Used wax, still liquid at about 65 °C, drips into a drawer above the heated baths it came from. Once it has set, the operator pulls the drawer out and empties it. It should hold 5 L or more, about 4 kg, and may be lined with a disposable bag.

Origin: on the runners' top faces, midway between them, at the rear stop; y forwards. The two runners are 240 mm long, with upright guides 281 mm apart. The stop is formed by two upright 8 mm pipes, at x 68 and -72. In front, a closed flap has its inner face at y = 268. Its right cheek, seen from the front, swings beside the drawer, with its inner face 139.5 mm from the middle. The drawer leaves under a roof lip whose lower edge is at z = 104. The wax comes from a spout at x -2, y 27.5, ending at z = 114. With the flap open, a hand can reach the drawer's front; sliding takes up to 16 N. Make it for 400 machines a year.

The drawer holds hot wax and is scraped or wiped, so it is stainless 304. At 4 kg, 1 mm sheet is enough: it is laser cut, its four walls are bent up, and the corners are welded tight.

The room sets the size. With the guides 281 mm apart, a drawer of any width that is pushed against the right one reaches 140.5 mm from the middle. That is 1 mm into the way of the flap's right cheek, and the two would catch. The tank's designer is therefore asked to set the right runner 3 mm further in, on a packing. The guides are then 278 mm apart, and the right one keeps the drawer 2 mm clear of the cheek. At 274 mm wide the drawer has 2 mm at each guide; its middle moves 1.5 mm to the left, seen from the front. It is 238 mm from front to back and 98 mm high. Inside that gives 272 x 236 x 97 mm, or 6.2 L to the brim, so 5 L leave some 19 mm of free wall when it is carried.

A strip 120 mm wide is folded forwards from the front rim and down again as a pull. It reaches y = 262, 6 mm behind the closed flap, and its top is at z = 101, so it passes 3 mm under the roof lip. Its edge turned down gives the fingers something to hook behind. The inside stays plain, so a bag lies flat.

The part in FreeCAD (millimetres):

```python
"""Waste tray. Holds 6.2 litres, and takes a disposable liner; its pull folds out from the rim. Its corners are welded shut; drawn as folded.

The origin here is under the middle of the tray, 119 mm in front of the rear stop, and the front faces -y.
"""

import math

import FreeCAD as App
import Part
from FreeCAD import Vector

SIDES = (-1, 1)
THIN = 1
RELIEF = 1
CORNER_GAP = 0.3
TRAY = (274, 238, 98)     # 2 mm at each guide, with the right runner set 3 mm further in
TRAY_PULL = 23

# Profiles are drawn in XY, then turned to stand in these planes
XZ = App.Rotation(Vector(1, 0, 0), 90)
YZ = App.Rotation(Vector(1, 1, 1), 120)


def block(x0, x1, y0, y1, z0, z1):
    corner = Vector(min(x0, x1), min(y0, y1), min(z0, z1))
    return Part.makeBox(abs(x1 - x0), abs(y1 - y0), abs(z1 - z0), corner)


def plan(points):
    """A polygon of points and corner radii; rounded corners are square, and the last one is sharp."""
    edges = []
    last = points[-1][0]
    for i, (p, radius) in enumerate(points):
        u = (points[i - 1][0] - p).normalize()
        v = (points[(i + 1) % len(points)][0] - p).normalize()
        start, end = p + u * radius, p + v * radius
        edges.append(Part.LineSegment(last, start).toShape())
        if radius:
            middle = p + (u + v) * (radius * (1 - math.sqrt(0.5)))
            edges.append(Part.Arc(start, middle, end).toShape())
        last = end
    return Part.Face(Part.Wire(edges))


def fold(plane, points, start, end, t):
    """Sheet bent along points in plane, with its metal on their left, from start to end across it."""
    line = [Vector(x, y, 0) for x, y in points]
    ways = [(b - a).normalize() for a, b in zip(line, line[1:])]
    left = [Vector(-w.y, w.x, 0) for w in ways]
    other = [p + (a + b) * (t / (1 + a.dot(b))) for p, a, b in zip(line, left[:1] + left, left + left[-1:])]
    radii = [0, *[2 * t if a.cross(b).z > 0 else t for a, b in zip(ways, ways[1:])], 0]
    outline = list(zip(line, radii)) + [(p, 3 * t - r if r else 0) for p, r in zip(other, radii)][::-1]
    sheet = plan(outline).extrude(Vector(0, 0, end - start))
    sheet.Placement = App.Placement(plane.multVec(Vector(0, 0, start)), plane)
    return sheet


def pan(length, width, height, t):
    """A tray on z = 0 with four walls that meet corner to corner."""
    parts = []
    for plane, a, b in ((XZ, length / 2, width / 2), (YZ, width / 2, length / 2)):
        parts.append(fold(plane, [(-a, height), (-a, 0), (a, 0), (a, height)], -b + 2 * t + RELIEF, b - 2 * t - RELIEF, t))
    x, y, inside = length / 2, width / 2, t + CORNER_GAP
    for s in SIDES:
        parts.append(block(s * x, s * (x - t), inside - y, y - inside, 2 * t + RELIEF, height))
        parts.append(block(inside - x, x - inside, s * y, s * (y - t), 2 * t + RELIEF, height))
    return parts[0].multiFuse(parts[1:]).removeSplitter()


y, z = -TRAY[1] / 2, TRAY[2] + 2
tray = pan(*TRAY, THIN)
pull = fold(YZ, [(y - TRAY_PULL, z - 14), (y - TRAY_PULL, z), (y, z), (y, z - 12)], -60, 60, THIN)

result = tray.fuse(pull).removeSplitter()
Part.show(result)
```
